- Two lid halves of a drum meet over a steel rib. This part gives their joint something firm to be screwed to.
- Datum: on the seam's centre line, above the middle of the rib's tab; x runs along the seam.
- Below: a mild steel rib, 4 mm thick, centred under the seam, its edge parallel to the lid. A tab 24 mm long stands 3.5 mm up from it.
- Above: a plastic strip, 104 × 40 mm and centred on the datum, backs the seam and needs support over its whole area.
- Two M4 screws come down through the lid at x = ±38, y = 10 mm, and reach 4.7 mm below the strip.
- Load: 50 N upward at either screw, from a hand pulling at the lid.
- A steel post stands 64 mm outward.
- Inside a closed drum that may get damp. 800 a year.

The strip sets the outline: 104 × 40 mm, with 4 mm corner radii. A slot 0.25 mm larger than the rib's tab places the ledge, and a weld there holds it, so it is S235 like the rib. The tab ends 0.5 mm below the ledge's top; the weld fills that recess and is ground flush, so that the strip lies flat.

The screws sit 10 mm to one side, clear of the rib below. With 50 N on one of them, 26 mm beyond the end of the welded tab, the 40 mm wide ledge sees 1,300 N mm over 107 mm³, or 12 MPa. Strength therefore doesn't set the thickness. The thread does: 4 mm gives M4 5.7 turns, and the screw tips just pass through.

The blank is laser-cut. The two holes are drilled and tapped after welding, from a jig, because weld shrinkage would otherwise shift them against the lid. Ledge and rib are then painted together against the damp, with the threads plugged.

CAD program (build123d, mm):

```python
"""Seam ledge."""

from build123d import *

SEAM_SCREWS = 76
SEAM_SCREW_OFF = 10
LAP, LAP_CORNER = (104, 40), 4  # strips and ledges under the seam
FLOOR_T = 4
RIB_TAB_L = 24
SLOT_PLAY = 0.25
LAP_SCREWS = [(side * SEAM_SCREWS / 2, SEAM_SCREW_OFF) for side in (-1, 1)]

with BuildPart() as ledge:
    with BuildSketch():
        RectangleRounded(*LAP, LAP_CORNER)
        Rectangle(RIB_TAB_L + SLOT_PLAY, FLOOR_T + SLOT_PLAY, mode=Mode.SUBTRACT)
    extrude(amount=FLOOR_T)
    with Locations(*LAP_SCREWS):
        Hole(4 / 2)

result = ledge.part
```
